Needed 10,000 times a year: a removable plug for the rear of a 10 mm air cylinder bore at 8 bar, which pushes it outward with 63 N. From the housing's rear face, the mouth is 12 mm across and 2.4 mm deep, with a 1 mm wire snap ring centred at 1.5 mm, in a half-round groove 13 mm across and 0.6 mm in radius; the bore starts there with a 0.7 mm long lead-in, and an air hole's edge lies 4.95 mm in. The plug carries an O-ring 8 × 1 mm and a polyurethane buffer (5.8 mm across, 2.2 mm high, bead 6.6 × 0.8 mm), whose face must stand 6.1 mm in to catch the returning piston, with up to 0.033 J and 40 N.

The plug is a 9.94 mm nose in the bore and an 11.9 mm head in the mouth, 3.7 mm long in all. Sealing on the nose means that the O-ring passes the snap ring groove untouched, and that air acts only on the 10 mm bore.

The nose is 3 mm long. Air can push the plug back 0.2 mm onto its snap ring, and the O-ring must then still lie ahead of the lead-in. Its groove is 8.4 mm across, for 20 per cent squeeze.

A steep chamfer on the outer edge presses the snap ring into its groove, so the load locks it.

The buffer pocket is 6 mm across and 1.5 mm deep, with a 6.7 mm undercut for the bead. The buffer stands 0.7 mm proud, and 0.85 mm of metal remains under the O-ring groove.

6061-T6 bar is turned with nose, groove and pocket in one chucking, then anodised.

The model, in build123d:

```python
"""Rear plug. Along z from the face that the air presses on: nose, then head."""

from build123d import *

BORE = 10  # H7, honed to Ra 0.2 before anodising
EDGE = 0.3  # broken edges and lead-ins
SEAT_D = 12  # the mouths, each concentric with its bore; every seal is smaller, and passes their snap ring grooves untouched
REAR_SEAT_L = 2.4
REAR_RING_AT = 1.5
UNDERCUT_W = 0.9
POCKET_LEAD = 0.2
POCKET_D, POCKET_L, UNDERCUT_D = 6, 1.5, 6.7
COVER_D = SEAT_D - 0.1  # of the heads
O_RING_CORD = 1
O_GROOVE_D = 8.4
O_GROOVE_W = 1.3
O_LAND = 0.8
NOSE_D, NOSE_L = BORE - 0.06, 2 * O_LAND + O_GROOVE_W
PLUG_NOSE_L = NOSE_L + 0.1  # its O-ring stays clear of the lead-in when the air pushes the plug back to its snap ring
WIRE_D = 1
HOOP, HOOP_AT = WIRE_D / 2, 0.2  # the chamfer that wedges a snap ring into its groove, and the face's distance from the wire's middle
HOOP_ANGLE = 60  # from the axis: with the cover on its step, the wire passes between this chamfer and the groove's edge
PLUG_L = PLUG_NOSE_L + REAR_SEAT_L - REAR_RING_AT - HOOP_AT
BASE = (Align.CENTER, Align.CENTER, Align.MIN)
TOP = (Align.CENTER, Align.CENTER, Align.MAX)


def rims(part, d, z):
    """The circular edges of that diameter at that height."""
    return part.edges().filter_by(GeomType.CIRCLE).filter_by(lambda e: abs(2 * e.radius - d) < 1e-3 and abs(e.arc_center.Z - z) < 1e-3)


def buffer_pocket(d, length, undercut_d):
    """The room of the undercut pocket that holds a buffer, from z = 0 downward."""
    with BuildPart(mode=Mode.PRIVATE) as pocket:
        Cylinder(d / 2, length, align=TOP)
        Cone(d / 2, d / 2 + POCKET_LEAD, POCKET_LEAD, align=TOP)
        with Locations((0, 0, -length)):
            Cylinder(undercut_d / 2, UNDERCUT_W, align=BASE)
    return pocket.part


pocket = buffer_pocket(POCKET_D, POCKET_L, UNDERCUT_D)
with BuildPart() as plug:
    Cylinder(NOSE_D / 2, PLUG_NOSE_L, align=BASE)
    with Locations((0, 0, PLUG_NOSE_L)):
        Cylinder(COVER_D / 2, PLUG_L - PLUG_NOSE_L, align=BASE)
    with Locations(Plane((0, 0, 0), z_dir=(0, 0, -1))):
        add(pocket, mode=Mode.SUBTRACT)
    with BuildSketch(Plane.XZ):
        with Locations((O_GROOVE_D / 2, O_LAND)):
            Rectangle(O_RING_CORD, O_GROOVE_W, align=Align.MIN)
    revolve(axis=Axis.Z, mode=Mode.SUBTRACT)
    chamfer(rims(plug, COVER_D, PLUG_L), HOOP, angle=HOOP_ANGLE, reference=plug.faces().filter_by(GeomType.CYLINDER).sort_by(SortBy.RADIUS)[-1])
    chamfer(rims(plug, NOSE_D, 0), EDGE)

result = plug.part
```
